Behind each rear wheel of a street sweeper, an upright steel guard closes the end of the frame. It is a channel of 3 mm sheet, 120 mm wide outside, with outer bend radii of 6 mm. Its broad face looks rearward and takes knocks from kerbs and posts. This part stiffens that face where it is bare.

- Joined permanently to the face of the guard, before coating.
- Two rubber buffers, each 56 mm high and 30 mm thick, sit on the same face, centred 240 and 380 mm above the ground. They must touch an obstacle first.
- The face runs from 124 to 410 mm above the ground.
- Road salt, grit and washing; no pocket that holds water.
- No rated load, only chance knocks.
- 600 a year, three to a guard.

A flat strip is enough here. Welded to the 3 mm face, a strip of the same thickness makes 6 mm locally, and bending stiffness goes with the cube: about eight times that of the bare sheet under it.

The strip is 108 mm long, exactly the flat between the guard's two bends, so it lies down without rocking on a radius. It is 14 mm wide with full round ends, which leave no corner to catch a hand or chip the paint.

At 3 mm it stays 27 mm behind the buffers' faces. With the lower buffer centred at 240 mm, a post meets rubber first, but a kerb 124 to 212 mm high passes under that buffer and strikes the steel. The guard's designer is therefore asked to bring the buffer and its fixing hole down 88 mm, to a centre 152 mm above the ground, which puts its lower edge level with the face's at 124 mm. A kerb that reaches the face then meets rubber first too. This leaves 172 mm of bare face between the buffers, from 180 to 352 mm. All three strips belong there, centred 220, 266 and 312 mm above the ground, with 32 to 33 mm of bare sheet on either side of each. They are welded on only once the buffer's hole has moved: with the buffer still at 240 mm, which covers 212 to 268 mm, two of them would lie under it.

It is laser-cut from the same S235 as the guard, so it can come from the same sheet, and is powder-coated with the guard after welding. The weld runs all round the strip: powder does not reach between strip and face, and a gap in the weld would let salt water in there. The strip has no holes and no handed side: all six are the same.

CAD program (build123d, mm):

```python
"""Guard rib."""

import math
from build123d import *

def plane(axis, at):
    """The sketch plane across an axis. Points on it are (y, z) across X, (x, z) across Y and (x, y) across Z."""
    return {"X": Plane.YZ.offset(at), "Y": Plane.XZ.offset(-at), "Z": Plane.XY.offset(at)}[axis]


def outline(corners):
    """A sketch through corners (u, v) or (u, v, radius); a list among them is a spline."""
    runs = [c if isinstance(c, list) else [c[:2]] for c in corners]
    with BuildSketch(mode=Mode.PRIVATE) as sketch:
        with BuildLine():
            for run, following in zip(runs, runs[1:] + runs[:1]):
                if len(run) > 1:
                    Spline(*run)
                Line(run[-1], following[0])
        make_face()
        for u, v, radius in (c for c in corners if isinstance(c, tuple) and len(c) == 3):
            fillet(sketch.vertices().sort_by_distance((u, v, 0))[0], radius)
    return sketch.sketch


def slot(a, b, width):
    with BuildSketch(mode=Mode.PRIVATE) as sketch:
        with Locations(((a[0] + b[0]) / 2, (a[1] + b[1]) / 2)):
            SlotCenterToCenter(math.dist(a, b), width, rotation=math.degrees(math.atan2(b[1] - a[1], b[0] - a[0])))
    return sketch.sketch


def pad(axis, start, end, shape, mode=Mode.ADD):
    """Extrudes a sketch, or an outline's corners, along an axis."""
    sketch = outline(shape) if isinstance(shape, list) else shape
    return extrude(plane(axis, min(start, end)) * sketch, abs(end - start), dir=getattr(Axis, axis).direction, mode=mode)


with BuildPart() as rib:
    pad("Z", 0, 3, slot((-47, 0), (47, 0), 14))  # welded to the guard all round, to keep salt water out from behind it

result = rib.part
```
